Background: the foot end of a doll cradle is a row of three spindles between two posts. This part closes the row at the top, and children hold and lean on it.

Requirements, with heights from its underside:
- It fits between post faces 216 mm apart and 26 mm wide.
- Each post has two 6 mm bores, 16 mm deep, at heights 10 and 21 on the centre plane.
- The spindles are 7.9 mm across, 56 mm apart, the middle one at mid-length. Their tops are at height 8, and they enter all at once.
- It carries 200 N down at the middle, and 90 N sideways at its top edge.
- It stays below the posts' tops, at height 47.
- It is comfortable in a small hand.
- 5,000 are needed a year.

A plain strip of laminated bamboo does this job: sawn to 216 mm, then bored in a jig. The section is 27 x 16 mm, with all long edges rounded to 3 mm for the hand.

The height follows from the posts' bores. The upper 6 mm hole ends at 24 mm, which leaves 3 mm of wood above it. Each end takes two glued 6 x 30 dowels, 15 mm deep. Two dowels also stop the rail from turning: 90 N at the top edge puts 90 x 17/11/2 = 70 N on each upper one.

At the middle, 200 N gives 200 x 216/4 = 10,800 Nmm. Through the socket there, the weakest section, that is about 9 MPa.

The sockets are 8 mm wide and 8 mm deep. Their mouths are countersunk to 9.5 mm, so that three spindles find their holes together.

CAD program (FreeCAD, mm):

```python
"""Foot rail."""

import FreeCAD as App
import Part
from FreeCAD import Vector

WIDTH = 268
POST = 26
RAIL_T, RAIL_H = 16, 27
RAIL_EASE = 3
END_LENGTH = WIDTH - 2 * POST
SOCKET_D = 8
END_PITCH = 56
END_COUNT = 3
SOCKET_DEPTH = 8
SOCKET_MOUTH = 9.5  # the sockets are countersunk to lead the spindles in
END_SOCKETS = [(k - (END_COUNT - 1) / 2) * END_PITCH for k in range(END_COUNT)]
DOWEL_D, DOWEL_L = 6, 30  # two in each end of the rail
TOP_DOWELS = (10, 21)
TOP_BORE = DOWEL_L / 2

# A planed rail along X, its underside on z = 0.
rail = Part.makeBox(
    END_LENGTH, RAIL_T, RAIL_H, Vector(-END_LENGTH / 2, -RAIL_T / 2, 0)
)
long_edges = [e for e in rail.Edges if e.BoundBox.XLength > END_LENGTH / 2]
rail = rail.makeFillet(RAIL_EASE, long_edges)

for x in END_SOCKETS:
    socket = Part.makeCylinder(SOCKET_D / 2, SOCKET_DEPTH, Vector(x, 0, 0))
    # A 90 degree cone is as deep as its radius.
    countersink = Part.makeCone(
        SOCKET_MOUTH / 2, 0, SOCKET_MOUTH / 2, Vector(x, 0, 0)
    )
    rail = rail.cut(socket).cut(countersink)

# The same holes in both ends of a rail.
for end in (-1, 1):
    for z in TOP_DOWELS:
        bore = Part.makeCylinder(
            DOWEL_D / 2,
            TOP_BORE,
            Vector(end * END_LENGTH / 2, 0, z),
            Vector(-end, 0, 0),
        )
        rail = rail.cut(bore)

result = rail.removeSplitter()
Part.show(result)
```
